The springing leg of a small drone is a 3.5 mm square carbon rod that slides 77 mm at up to 5.6 m/s. Two identical blocks guide it, 56.3 mm apart; we need 100 a year.

Datum: the rod's axis (z) at the block's mid-height. A thin plate stands in front and another behind. Their flats lie at y = ±6.98, and each leaves about 10.5 mm square for a seat, with rounded corners. Outside that, ribs stand in to y = ±5.5. Each plate has four 1.7 mm holes on a 7.2 mm square, centred on the block.

A part with an 8 x 9 mm foot is bonded to one end of each block: a rubber stop on the upper, a crossbar on the lower. The crossbar pushes up with 64 N.

One newton sideways at the foot puts 3.1 N on the lower block. Friction must stay low, and the rod's play under 0.1 mm.

Low friction under side load calls for rolling, so four 2 x 4 x 2 mm ball bearings surround the rod, one on each face. Their axles lie 3.78 mm from the centre, which leaves the rod 0.06 mm of play.

Powder printing in PA12 makes the crossing slots in one piece, but not bores that accurate. The four 2 mm axle bores are therefore reamed in one jig. They are printed at 1.7 mm, which leaves 0.15 mm to cut all round. Printed at the full 2 mm they would have no stock for this: the reamer couldn't move them to their true places, and the rod's play wouldn't be assured. Small bosses in the slots touch only the bearings' inner rings, so no shims are needed.

The bearings go in from outside. Two 5 mm axles are shut in by two 12 mm ones, and these by the plates. Nothing else has to hold them.

The body is 10.8 mm deep and clears the ribs. Seats 10.3 mm square reach out to the plates' flats. Pilots for 1.6 mm thread-forming screws are printed at 1.15 mm and drilled to size. Both ends have a recess 0.5 mm deep that locates the bonded part.

CAD program (FreeCAD, mm):

```python
"""Guide block. Origin on the rod's axis, level with the axles. Its two seats go between the truss plates' ribs."""

import FreeCAD as App
import Part
from FreeCAD import Vector

FORMING_PILOT = 1.3
PRINTED_PILOT = FORMING_PILOT - 0.15  # the thread-forming screws' pilots are drawn as printed, and are then drilled to size
PLATE_T = 2.28
SKIN_T = 0.8
PLATE_GAP = 11
PLATE_FACE = PLATE_GAP / 2 + PLATE_T
SKIN_GAP = 2 * (PLATE_FACE - SKIN_T)
GUIDE_W = 11.4
GUIDE_H = 11.6
GUIDE_SEAT = 10.3
GUIDE_SCREWS = 7.2
ROD_W = 3.5
ROD_PLAY = 0.06
ROD_WAY = 4.1
ROLLER_BORE, ROLLER_RACE_D, ROLLER_D, ROLLER_W = 2, 2.6, 4, 2
PRINTED_BORE = ROLLER_BORE - 0.3  # the axle bores are drawn as printed, and are then reamed to size in one jig
ROLLER_X = (ROD_W + ROD_PLAY + ROLLER_D) / 2
ROLLER_FLOAT, ROLLER_BOSS = 0.2, 0.3  # bosses in the slots touch the inner rings only
PAD_W = 8
PAD_D = 9
PAD_SINK = 0.5


def centred_box(x, y, z, centre=Vector(0, 0, 0)):
    return Part.makeBox(x, y, z, centre - Vector(x / 2, y / 2, z / 2))


slot_x, boss_y = ROLLER_D / 2 + 0.3, (ROLLER_W + ROLLER_FLOAT) / 2
slot_y = boss_y + ROLLER_BOSS
# round at the rod, open at the block's side
a, b, c, d = [
    Vector(x, -slot_y, z)
    for x, z in ((0, -slot_x), (2 * slot_x, -slot_x), (2 * slot_x, slot_x), (0, slot_x))
]
profile = Part.Wire([
    Part.LineSegment(a, b).toShape(),
    Part.LineSegment(b, c).toShape(),
    Part.LineSegment(c, d).toShape(),
    Part.Arc(d, Vector(-slot_x, -slot_y, 0), a).toShape(),
])
slot = Part.Face(profile).extrude(Vector(0, 2 * slot_y, 0))
for s in (-1, 1):
    slot = slot.cut(Part.makeCone(ROLLER_RACE_D / 2, ROLLER_RACE_D / 2 + ROLLER_BOSS, ROLLER_BOSS,
                                  Vector(0, s * boss_y, 0), Vector(0, s, 0)))
slot.translate(Vector(ROLLER_X, 0, 0))

seat = centred_box(GUIDE_SEAT, SKIN_GAP, GUIDE_SEAT)
seat = seat.makeFillet((GUIDE_SEAT - GUIDE_SCREWS) / 2, [e for e in seat.Edges if e.BoundBox.YLength > 1])
block = centred_box(GUIDE_W, PLATE_GAP - 0.2, GUIDE_H).fuse(seat).removeSplitter()
for s in (-1, 1):
    block = block.cut(centred_box(PAD_W + 0.2, PAD_D + 0.2, 2 * PAD_SINK, Vector(0, 0, s * GUIDE_H / 2)))
block = block.cut(centred_box(ROD_WAY, ROD_WAY, GUIDE_H))
mouths = [
    e for e in block.Edges
    if abs(abs(e.CenterOfMass.z) - (GUIDE_H / 2 - PAD_SINK)) < 1e-4 and abs(e.Length - ROD_WAY) < 1e-4
]
block = block.makeChamfer(0.3, mouths)

axle = Part.makeCylinder(PRINTED_BORE / 2, SKIN_GAP, Vector(0, 0, -SKIN_GAP / 2))
axle.rotate(Vector(0, 0, 0), Vector(1, 0, 0), 90)
axle.translate(Vector(ROLLER_X, 0, 0))
for tool in (slot, axle):
    block = block.cut([tool.rotated(Vector(0, 0, 0), Vector(0, 0, 1), angle) for angle in (0, 90, 180, 270)])

block = block.cut([
    Part.makeCylinder(PRINTED_PILOT / 2, SKIN_GAP + 2,
                      Vector(sx * GUIDE_SCREWS / 2, -SKIN_GAP / 2 - 1, sz * GUIDE_SCREWS / 2), Vector(0, 1, 0))
    for sx in (-1, 1) for sz in (-1, 1)
])

result = block.removeSplitter()
Part.show(result)
```
